This plate closes the right end of a flail mulcher's hood and carries two shafts joined by belts.

Datum: rotor axis; (forward, up) in mm.
- Belt shaft axis at (-211, 289). Both shafts run in flange bearings with four M10 bolts on an 83 mm square. The belts pull the axes together with about 0.9 kN.
- The finished rotor, with 32 mm shaft ends, goes in from below.
- Hood skin corners: (259, 59), (221, 70), (157, 165), (79, 209), (-125, 209), (-207, 121), (-207, -45). A 40 mm square tube ends at (-227, 87).
- Skid bolts, M10: (187, -14), (104, -93), (-124, -78).
- Guard screws, M6, from outside: (14, 162), (-100, -45), (-247, 157).
- A belt tightener's M12 bolt slides from (-181, 117) to (-114, 117).
- Nothing lower than 165 mm below the datum.
- Stones; 300 a year.

Both bearings sit on one plate, so a single laser cut sets the belts' centre distance and no weld can shift it. The plate is 6 mm S235 and measures 533 x 499 mm over its outline.

From the rotor axis a 46 mm slot runs down to the lower edge. The 32 mm shaft passes with 7 mm each side, and the rotor can be lifted in complete. The same width, as a round hole, clears the belt shaft. Below the rotor's bearing the slot would let stones fly out, so a 2 mm steel cover, 62 mm wide, must close it from inside before the rotor runs. At the bearing it widens to 109 mm, and the bearing's four bolts hold it.

The outline stands proud of the hood skin along most of its length, which gives a ledge for the outside weld, and rises in a tower behind the upper bearing. The lower edge ends 152 mm below the rotor axis.

Six millimetres gives the M6 guard screws one diameter of thread, so their holes are tapped straight into the plate and need no nuts inside the hood. The tightener gets a 13 mm slot with 67 mm of travel.

CAD program (CadQuery, mm):

```python
"""Right end plate. x runs forward, y up and z outward from the hood; the rotor axis stands at (1319, 213)."""

import math
import cadquery as cq

SIDES = (-1, 1)  # left, right


def polar(centre, radius, angle):
    return (centre[0] + radius * math.cos(math.radians(angle)), centre[1] + radius * math.sin(math.radians(angle)))


def bearing_to(a, b):
    return math.degrees(math.atan2(b[1] - a[1], b[0] - a[0]))


def square(centre, across_u, across_v):
    return [(centre[0] + i * across_u / 2, centre[1] + j * across_v / 2) for j in SIDES for i in SIDES]


COUNTER = (1108, 502)
ROTOR = (1319, 213)
UCF_BOLTS = 83
UPRIGHT_TOP = 560
SIDE_JOCKEY = (1188, 330)
SIDE_JOCKEY_SLOT = (1138, 1205)
GUARD_R = 90
TAB_HOLE = 17
PLATE_T = 6
PLATE_REAR = [(1180, 112), (1108, 156), (1108, 274), (1068, 274), (1068, 312), (1052, 312), (1052, 393)]
PLATE_TOWER = [(1046, 440), (1046, UPRIGHT_TOP), (1166, UPRIGHT_TOP), (1166, 508), (1215, 504), (1236, 435), (1370, 435)]
PLATE_BROW, PLATE_NOSE, PLATE_CHIN = (1480, 388), [(1548, 287), (1579, 277), (1562, 240), (1537, 218), (1523, 185)], [(1440, 92), (1235, 76)]
PLATE_BOTTOM, ROTOR_SLOT = 61, 46
SKID_BOLTS = [(1506, 199), (1423, 120), (1195, 135)]
BELT_LINE = bearing_to(COUNTER, ROTOR)
SIDE_TABS = [(polar(polar(COUNTER, 235, BELT_LINE), GUARD_R, BELT_LINE + 90), BELT_LINE + 90), (polar(polar(COUNTER, 335, BELT_LINE), GUARD_R, BELT_LINE - 90), BELT_LINE - 90), (polar(polar(COUNTER, 85, BELT_LINE), GUARD_R, BELT_LINE - 90), BELT_LINE - 90)]
CLEAR = {3: 3.4, 4: 4.5, 5: 5.5, 6: 6.6, 8: 9, 10: 11, 12: 13}


def bearing_holes(centre):
    return square(centre, UCF_BOLTS, UCF_BOLTS)


SIDE_TAB_SCREWS = [polar(p, TAB_HOLE, way) for p, way in SIDE_TABS]

left, right = (ROTOR[0] + s * ROTOR_SLOT / 2 for s in SIDES)

result = (
    cq.Workplane("XY")
    .moveTo(*PLATE_REAR[0])
    .polyline(PLATE_REAR[1:] + PLATE_TOWER, includeCurrent=True)
    .threePointArc(PLATE_BROW, PLATE_NOSE[0])
    .polyline(PLATE_NOSE[1:], includeCurrent=True)
    .threePointArc(PLATE_CHIN[0], (right, PLATE_BOTTOM))
    .lineTo(right, ROTOR[1])
    .threePointArc((ROTOR[0], ROTOR[1] + ROTOR_SLOT / 2), (left, ROTOR[1]))
    .lineTo(left, PLATE_BOTTOM)
    .threePointArc(PLATE_CHIN[1], PLATE_REAR[0])
    .close()
    .pushPoints(bearing_holes(ROTOR) + SKID_BOLTS + bearing_holes(COUNTER))
    .circle(CLEAR[10] / 2)
    .pushPoints([COUNTER])
    .circle(ROTOR_SLOT / 2)
    .pushPoints(SIDE_TAB_SCREWS)
    .circle(6 / 2)
    .pushPoints([(sum(SIDE_JOCKEY_SLOT) / 2, SIDE_JOCKEY[1])])
    .slot2D(SIDE_JOCKEY_SLOT[1] - SIDE_JOCKEY_SLOT[0] + CLEAR[12], CLEAR[12])
    .extrude(PLATE_T)
)
```
